- Closes the rear of an oil lamp's sheet-metal body and passes the bracket's load into it. Heights are from the body's foot, widths from its centre line.
- Body: 49.2 mm wide outside, upright to 56.5 mm, then sloping in to about 37.5 mm wide at 63.5 mm.
- Four body lugs, 8 mm high and 0.4 mm thick, lie against this piece's inner face. Their rear faces are 2.6 mm behind the body's rear edge.
- Bracket strap: flat on the outside, held by 2 mm rivets through the lugs at 18 mm each side, heights 20 and 50 mm. It has a 32 mm opening at height 35 mm.
- Reflector: two tabs, 4 mm wide and 0.4 mm thick, come through at 20.3 mm each side, height 31 mm. They are bent inward under the strap.
- The hood's hinge comes down to 63 mm.
- Each rivet pulls with up to 40 N.
- Rain outside, about 105 °C; 50,000 a year.

The piece has to lap the body, lie flat under the strap and let two tabs through. I draw it as a shallow tray in soft 0.4 mm steel, tinned so that it solders and then japanned.

Its flange is 5.2 mm deep and laps the body's edge by 2.2 mm, which gives the solder a joint in shear. The rivets go through strap, back and lugs together, so the bracket's pull does not rest on that solder. Their holes are 2.1 mm.

The reflector's tabs pass through slots of 1.4 x 6.5 mm. Beside each slot the sheet is pressed in by 0.4 mm, one tab thickness, so the bent tabs lie flush and the strap sits flat.

A dome 30 mm across and 3 mm high stiffens the panel where the strap's opening leaves it bare. The top edge stops at 62.5 mm, below the hood's hinge. The upper corners are hollowed.

The part in FreeCAD (millimetres):

```python
"""Back."""

import FreeCAD as App
import Part
from FreeCAD import Vector
from math import acos, degrees, pi, radians, tan

T = 0.4
DRAW_R = 1.0
PLAY = 0.1
GAP = 0.4
RIVET_D = 2
BACK_W = 50
SHOULDER_H = 56.5
SHOULDER_R = 1.4
TOP_W = 37.5
TOP_H = 63.5
AXIS_H = 31
WALL = BACK_W / 2 - T
SIDE = WALL - T / 2
BACK_LAP, BACK_H, DOME_D, DOME_H = 5.2, 62.5, 30, 3
SCOOP_R, SCOOP_DEPTH, SCOOP_PITCH = 7, 2.5, 51
SLOT_X, SLOT_W, SLOT_H = 20.6, 1.4, 6.5
RECESS_X, RECESS_W, RECESS_TAPER = 18.8, 4.6, 60  # the reflector's tabs lie in these, under the strap
STRAP_H = 35
STRAP_RIVETS = (36, 30)


def dome(diameter, height):
    r = (diameter**2 / 4 + height**2) / (2 * height)
    rim = degrees(acos(diameter / 2 / r))
    return Part.makeSphere(r, Vector(0, r - height, 0), Vector(0, -1, 0), rim, 90, 360)


def gable(out, depth):
    """The body's section, grown from the middle of its sheet, and run on past foot and top."""
    apex = SHOULDER_H + SIDE * (TOP_H - T / 2 - SHOULDER_H) / (SIDE - TOP_W / 2)
    points = [(-SIDE, -SIDE), (SIDE, -SIDE), (SIDE, SHOULDER_H), (0, apex), (-SIDE, SHOULDER_H)]
    outline = Part.makePolygon([Vector(x, BACK_LAP, z) for x, z in points + points[:1]])
    section = Part.Face(outline).makeOffset2D(out, join=2)
    form = section.extrude(Vector(0, -depth, 0))
    corners = [e for e in form.Edges if e.BoundBox.YLength > depth / 2]
    return form.makeFillet(SHOULDER_R + out, corners)


def recess():
    """A rounded rectangle that narrows from y = 0 to y = T."""
    w = RECESS_W / 2 - DRAW_R
    h = (SLOT_H - GAP) / 2 - DRAW_R
    sections = []
    for depth in (0, T):
        r = DRAW_R - depth * tan(radians(RECESS_TAPER))
        arcs = [
            Part.makeCircle(r, Vector(x, y, depth), Vector(0, 0, 1), 90 * i, 90 * i + 90)
            for i, (x, y) in enumerate([(w, h), (-w, h), (-w, -h), (w, -h)])
        ]
        edges = []
        for arc, following in zip(arcs, arcs[1:] + arcs[:1]):
            start = arc.valueAt(arc.LastParameter)
            end = following.valueAt(following.FirstParameter)
            edges += [arc, Part.makeLine(start, end)]
        sections.append(Part.Wire(edges))
    return Part.makeLoft(sections, True, True).rotated(Vector(0, 0, 0), Vector(1, 0, 0), -90)


def back_form(inset):
    """What the back's outside encloses, or, inset by the sheet, its inside."""
    form = gable(1.5 * T - inset, BACK_LAP - inset)
    rim = [e for e in form.Edges if e.BoundBox.YMax < inset + T]
    form = form.makeFillet(DRAW_R + T / 2 - inset, rim)
    form = form.fuse(dome(DOME_D, DOME_H).translated(Vector(0, inset, STRAP_H)))

    # hollowed shoulders
    r = SCOOP_R + inset * tan(pi / 8)
    depth = SCOOP_DEPTH + T
    for x in (-SCOOP_PITCH / 2, SCOOP_PITCH / 2):
        scoop = Part.makeCone(
            r - depth, r + depth, 2 * depth, Vector(x, inset + depth, TOP_H), Vector(0, -1, 0)
        )
        form = form.cut(scoop)

    for x in (-RECESS_X, RECESS_X):
        form = form.cut(recess().translated(Vector(x, inset, AXIS_H)))
    return form


def back_holes():
    holes = []
    for x in (-SLOT_X, SLOT_X):
        slot = Part.makeBox(
            SLOT_W, 2 * T, SLOT_H, Vector(x - SLOT_W / 2, 0, AXIS_H - SLOT_H / 2)
        )
        corners = [e for e in slot.Edges if e.BoundBox.YLength > T]
        holes.append(slot.makeFillet(T / 2, corners))
    pitch_x, pitch_z = STRAP_RIVETS
    for x in (-pitch_x / 2, pitch_x / 2):
        for z in (STRAP_H - pitch_z / 2, STRAP_H + pitch_z / 2):
            holes.append(
                Part.makeCylinder((RIVET_D + PLAY) / 2, 2 * T, Vector(x, 0, z), Vector(0, 1, 0))
            )
    return holes


span = Part.makeBox(
    2 * BACK_W, 2 * BACK_W, BACK_H - 2 * PLAY, Vector(-BACK_W, -BACK_W, 2 * PLAY)
)
back = back_form(0).cut(back_form(T)).common(span)
for hole in back_holes():
    back = back.cut(hole)

result = back.removeSplitter()
Part.show(result)
```
